This part takes a rotor boom's load into the left wing. Datum: boom axis, midway between its rotors, on the chord plane; x outboard, y aft, z up, mm.

- Boom saddle: top at z −11.5, y −86 to 66. M4 screws at x ±15, y −80 and 60; 6 mm pegs, 9 high, midway between them at x 0.
- Ribs: x −20.5 and 26.
- Wing sleeves: 22 across at y −62, z 4, to x 26; 14 across at y 45, z 3.1, to x 6, where its joiner must stop.
- Spar: 3 mm web near y −11 at 4.7°, below z 3.5; 8 × 1.5 caps along both skins.
- Skins, 0.5 thick: at x 26 their outer faces are at z 16.5, 19.7 and 11.1 above, and −8.9, −10.7 and −6.2 below, at y −86, −40 and 66. The lower skin is open at the saddle and the connector.
- Floating connector: two screws at x 19, y −1.5 and 45.5; its leads go inboard.
- Aileron servo's lead: 2.4 across, comes from inboard and leaves outboard near y 19, z 3.5.

Each rotor lifts 55 N at y ±392, together or alone. 100 a year.

One rotor lifting alone is the hard case. The saddle pivots on its edge, and the far pair of screws holds 55 × 326 / 146 = 123 N, or 61 N each.

The part is two 6 mm walls under a 1 mm roof. The walls give the ribs broad glue faces, and the open inside saves weight and lets the leads through. A 12 mm bar joins the walls at each end. Each bar holds two M4 inserts in 5.6 mm holes, 10 deep, and a 6.5 mm hole that finds its peg with 0.5 mm of play.

Both sleeves are bonded into round seats. The rear one ends on a shoulder, which also stops the joiner. A slot from below takes the spar web.

Two 6 mm posts carry the connector, and the outer wall is cut away round its body. A 39 × 13 mm window in the inner wall passes its leads and the aileron's, which runs on through a 7 mm hole in the outer wall.

Seats, shoulder, posts and slanting slot in one piece call for PA12 powder printing.

CAD program (build123d, mm):

```python
"""Left hard point.

x runs outboard from the aircraft's middle, so the brief's datum lies at x 410; y and z are the brief's."""

import math
from functools import cache
from build123d import *

SEAM = 0.1  # glue line or play between flat faces
GLUE = 0.15  # bond line round the sleeves and the spar's web
BOND = 0.5  # filled bond line along spar and ribs, for the inner face of a formed skin is not exact
PAD = 10  # length of the seats by which a rib finds its skins
PLY = 3  # birch plywood of the ribs and the spar's web
SHUT = 0.3  # gap round the connector and beside the spar caps
WING_Z, WING_ROOT, WING_TIP = 180, 105, 1250
ROOT_CHORD, ROOT_TE, TAPER, TE_SWEEP = 285, 122, 0.107, 1.8
TIP_FROM = 850
TIP_FULLNESS = 2.5
THICKNESS, UPPER_SHARE, TE_HALF = 0.12, 0.65, 0.6  # 12% section with 2% camber
WING_SKIN = 0.5
BOOM_X = 410
BOOM_Z = 155
SADDLE_HALF = 20.5
SADDLE_TOP = 13.5
SADDLE_FROM = -86
SADDLE_TO = 66
BOOM_SCREW_Y, SADDLE_BAR = (-80, 60), 12
BOOM_SCREWS = [(x, y) for y in BOOM_SCREW_Y for x in (-15, 15)]  # M4 at 1.5 N m, into the wing's hard point
M4_INSERT = 5.6  # hole of an M4 heat-set insert, whose knurl is 6.3 across
PEG_D = 6
PEG_PLAY = 0.5
BOOM_PLUG_X, BOOM_PLUG_Y, POINT_REACH, POINT_WALL, POST_D, POST_H = 19, 22, 26, 6, 6, 7  # the connector stands outboard of the tube, with room for its leads above and below
PRINT_WALL = 1
FLAP_CHORD = 50
AILERON_X = 560
LEAD_Y = -67
MAIN_D, REAR_D = 20, 12
JOINERS = [(-62, 4, MAIN_D), (45, 3.1, REAR_D)]
SLEEVE_WALL = 1
JOINER_STAGGER = 20
SPAR_Y = -36.5
SPAR_SWEEP = 4.7
SPAR_LAP = 3.5
SPAR_CAP, CAP_FROM, CAP_TO = (8, 1.5), 109, TIP_FROM  # carbon strips on the web's edges, bedded to the skins in the filled bond line
HARNESS = (14.5, 3.5, 39, 13, 4)
BOOM_SUB = (53, 47, 39, (-14.6, -7.7, 7.7, 14.6))
SUB_METAL = 0.45
SUB_BODY = (10.7, 4.3)
SUB_CUP_D = 5.5
FLOAT = 0.6


def naca(t):
    """Height of the four-digit section, 1 at its thickest, at the chord fraction t squared."""
    return 10 * (0.2969 * t - 0.126 * t ** 2 - 0.3516 * t ** 4 + 0.2843 * t ** 6 - 0.1036 * t ** 8)


def foil_point(plan, x, t, side, inset):
    """(y, height) on one side of the section that plan gives at x, moved in by inset square to the surface."""
    def outside(x, t):
        le, te, top, bottom = plan(x)
        return le + (te - le) * t * t, (top if side > 0 else bottom) * naca(t) + TE_HALF * t * t
    (y, z), (y0, z0), (y1, z1), (y2, z2) = outside(x, t), outside(x, t - 1e-4), outside(x, t + 1e-4), outside(x - 0.01, t)
    ny, nz = (v / math.hypot(y1 - y0, z1 - z0) for v in (z1 - z0, y0 - y1))
    depth = inset * math.hypot(1, (ny * (y2 - y) + nz * (z2 - z)) / 0.01)
    return y + ny * depth, z + nz * depth


def crossing(f, a, b):
    """Where f changes from negative at a to positive at b."""
    for _ in range(40):
        a, b = (a, (a + b) / 2) if f((a + b) / 2) > 0 else ((a + b) / 2, b)
    return b


def foil_side(plan, x, side, inset=0, end=1):
    """Thirteen points from the leading edge aft, on the upper (1) or lower (-1) side."""
    start = crossing(lambda t: foil_point(plan, x, t, side, inset)[1], 0, 0.5) if inset else 0
    points = [foil_point(plan, x, start + (end - start) * k / 12, side, inset) for k in range(13)]
    return [Vector(x, y, side * z * bool(k)) for k, (y, z) in enumerate(points)]


def foil_edge(points):
    return Edge.make_spline(points, parameters=list(range(len(points))))


def foil_wire(plan, x, inset=0, tail=1.6):
    """A whole section at x; inside a wall it ends where it has narrowed to tail."""
    end = crossing(lambda t: tail - sum(foil_point(plan, x, t, s, inset)[1] for s in (1, -1)), 0.6, 1) if inset else 1
    upper, lower = (foil_side(plan, x, s, inset, end) for s in (1, -1))
    upper[0] = lower[0] = max(upper[0], lower[0], key=lambda p: p.Y)
    return Wire([foil_edge(upper), Edge.make_line(upper[-1], lower[-1]), foil_edge(lower)])


def wing_plan(x):
    """Leading edge, trailing edge, height and depth of the wing at x."""
    rounding = (max(x - TIP_FROM, 0) / (WING_TIP - TIP_FROM)) ** TIP_FULLNESS
    chord = (ROOT_CHORD - TAPER * (x - WING_ROOT)) * max(1 - rounding, 0) ** (1 / TIP_FULLNESS)
    te = ROOT_TE + math.tan(math.radians(TE_SWEEP)) * (x - WING_ROOT)
    return te - chord, te, chord * THICKNESS * UPPER_SHARE, chord * THICKNESS * (1 - UPPER_SHARE)


def slab(x0, x1, y0, y1, z0, z1):
    return Solid.make_box(abs(x1 - x0), abs(y1 - y0), abs(z1 - z0), Plane((min(x0, x1), min(y0, y1), min(z0, z1))))


def rod(d, start, end):
    start, end = Vector(start), Vector(end)
    return Solid.make_cylinder(d / 2, (end - start).length, Plane(start, z_dir=end - start))


def bore(d, start, end):
    """A round hole in the piece that is being built."""
    add(rod(d, start, end), mode=Mode.SUBTRACT)


def rib_section(plan, x, wall, pads=(), gap=BOND, seat=(PAD, SEAM)):
    """A rib's outline, laid flat: seats toward each skin, and a bond line elsewhere."""
    flat, (le, te, _, _) = Plane((x, 0, 0), x_dir=(0, 1, 0), z_dir=(1, 0, 0)), plan(x)
    full, seated = (flat.to_local_coords(Face(foil_wire(plan, x, wall + less, 3))) for less in (gap, seat[1]))
    with BuildSketch() as outline:
        if pads:
            with Locations([(le + share * (te - le), 25 * side) for shares, side in zip(pads, (1, -1)) for share in shares]):
                Rectangle(seat[0], 50)
            add(seated, mode=Mode.INTERSECT)
        add(full)
    return outline.sketch


def room(plan, x, y, side, inset):
    """Height at y of the section's upper (1) or lower (-1) side, moved in by inset."""
    return side * foil_point(plan, x, crossing(lambda t: foil_point(plan, x, t, side, inset)[0] - y, 0.1, 1), side, inset)[1]


def spot(place, *xyz):
    return (place * Pos(*xyz)).position


SPAR_LINE = Pos(WING_ROOT, SPAR_Y, 0) * Rot(0, 0, SPAR_SWEEP)  # in the wing
AILERON_LINE = Pos(AILERON_X, wing_plan(AILERON_X)[1] - FLAP_CHORD, 0) * Rot(0, 0, TE_SWEEP)  # in the wing


def spar_y(x):
    return SPAR_Y + (x - WING_ROOT) * math.tan(math.radians(SPAR_SWEEP))


@cache
def cap_place(side):
    """The root end of the upper (1) or lower (-1) spar cap: x along it, z into the wing, on the face that is bonded to the skin."""
    def under_skin(x, aft=0):
        return Vector(x, spar_y(x) + aft, room(wing_plan, x, spar_y(x) + aft, side, WING_SKIN + BOND))
    length, chordwise = under_skin(CAP_TO) - under_skin(CAP_FROM), under_skin(BOOM_X, 4) - under_skin(BOOM_X, -4)
    return Location(Plane(under_skin(CAP_FROM), x_dir=length, z_dir=chordwise.cross(length) * side))


CAP_L = (CAP_TO - CAP_FROM) / math.cos(math.radians(SPAR_SWEEP))
POINT_X = (BOOM_X - SADDLE_HALF, BOOM_X + POINT_REACH)  # the hard point's two faces
SLEEVE_END = POINT_X[1]
HARD_POINT_Z = BOOM_Z + SADDLE_TOP - WING_Z
SUB_POSTS = [(BOOM_PLUG_X, BOOM_PLUG_Y + s * BOOM_SUB[1] / 2) for s in (-1, 1)]


@cache
def make_left_hard_point():
    """Two walls under a roof, with a bar between them for each pair of inserts"""
    (x0, x1), (rear_y, rear_z, _), plug_x = POINT_X, JOINERS[1], BOOM_X + BOOM_PLUG_X
    stop = SLEEVE_END - JOINER_STAGGER + 3
    with BuildPart() as block:
        with BuildSketch(Plane.YZ.offset(x0)):
            add(rib_section(wing_plan, x1, WING_SKIN))
            with Locations(((SADDLE_FROM + SADDLE_TO) / 2, 0)):
                Rectangle(SADDLE_TO - SADDLE_FROM, 60, mode=Mode.INTERSECT)
            with Locations((-35, 3.5)):
                RectangleRounded(22, 16, 5, mode=Mode.SUBTRACT)
        extrude(amount=x1 - x0)
        with BuildSketch(Plane.YZ.offset(x0 + POINT_WALL)):
            add(rib_section(wing_plan, x1, WING_SKIN + PRINT_WALL))
            Rectangle(300, 20, align=(Align.CENTER, Align.MAX))
        extrude(amount=x1 - x0 - 2 * POINT_WALL, mode=Mode.SUBTRACT)
        add([Pos(BOOM_X, 0) * saddle_bar(y, HARD_POINT_Z, 0) for y in BOOM_SCREW_Y])
        add([rod(POST_D, (BOOM_X + x, y, HARD_POINT_Z), (BOOM_X + x, y, HARD_POINT_Z + POST_H)) for x, y in SUB_POSTS])
        add([rod(REAR_D + 2 * (SLEEVE_WALL + GLUE + PRINT_WALL), (x0, rear_y, rear_z), (stop, rear_y, rear_z)), slab(x0, stop, rear_y, SADDLE_TO - SADDLE_BAR / 2, -3, 0)])
        for (y, z, d), short in zip(JOINERS, (0, JOINER_STAGGER)):  # the rear sleeve ends on a shoulder, which also stops its joiner
            bore(d + 2 * (SLEEVE_WALL + GLUE), (x0, y, z), (x1 - short, y, z))
            bore(d - 3, (x0, y, z), (stop, y, z))
        add(SPAR_LINE * slab(0, CAP_L, -PLY / 2 - GLUE, PLY / 2 + GLUE, -20, SPAR_LAP + SEAM), mode=Mode.SUBTRACT)
        add([cap_place(side) * slab(0, CAP_L, -SPAR_CAP[0] / 2 - SHUT, SPAR_CAP[0] / 2 + SHUT, -5, SPAR_CAP[1] + GLUE) for side in (1, -1)], mode=Mode.SUBTRACT)
        with BuildSketch(Plane.YZ.offset(x0)):
            with Locations(HARNESS[:2]):
                RectangleRounded(*HARNESS[2:])
        extrude(amount=POINT_WALL + 1, mode=Mode.SUBTRACT)
        reach = BOOM_SUB[2] / 2 + SUB_METAL + FLOAT  # room in the outer wall for the receptacle's body and its solder cups, and a way for the aileron's lead
        for half, top in ((POINT_REACH, HARD_POINT_Z + SUB_BODY[1] + SHUT), (SUB_CUP_D / 2 + FLOAT + SHUT, 10)):
            add(slab(plug_x - POST_D, plug_x + half, BOOM_PLUG_Y - reach, BOOM_PLUG_Y + reach, -20, top), mode=Mode.SUBTRACT)
        bore(7, (plug_x, spot(AILERON_LINE, 0, LEAD_Y, 0).Y, HARNESS[1]), (x1, spot(AILERON_LINE, 0, LEAD_Y, 0).Y, HARNESS[1]))
        for places, d, depth in ((BOOM_SCREWS, M4_INSERT, 10), (SUB_POSTS, 1.8, POST_H), ([(0, y) for y in BOOM_SCREW_Y], PEG_D + PEG_PLAY, -HARD_POINT_Z)):
            for x, y in places:
                bore(d, (BOOM_X + x, y, HARD_POINT_Z), (BOOM_X + x, y, HARD_POINT_Z + depth))
    return block.part


def saddle_bar(y, z0, z1):
    """A bar between the walls, for one pair of the boom's screws."""
    with BuildPart() as bar:
        add(slab(-SADDLE_HALF, SADDLE_HALF, y - SADDLE_BAR / 2, y + SADDLE_BAR / 2, z0, z1))
        chamfer(bar.edges().filter_by(Axis.Z), 1.5)
    return bar.part


result = make_left_hard_point()
```
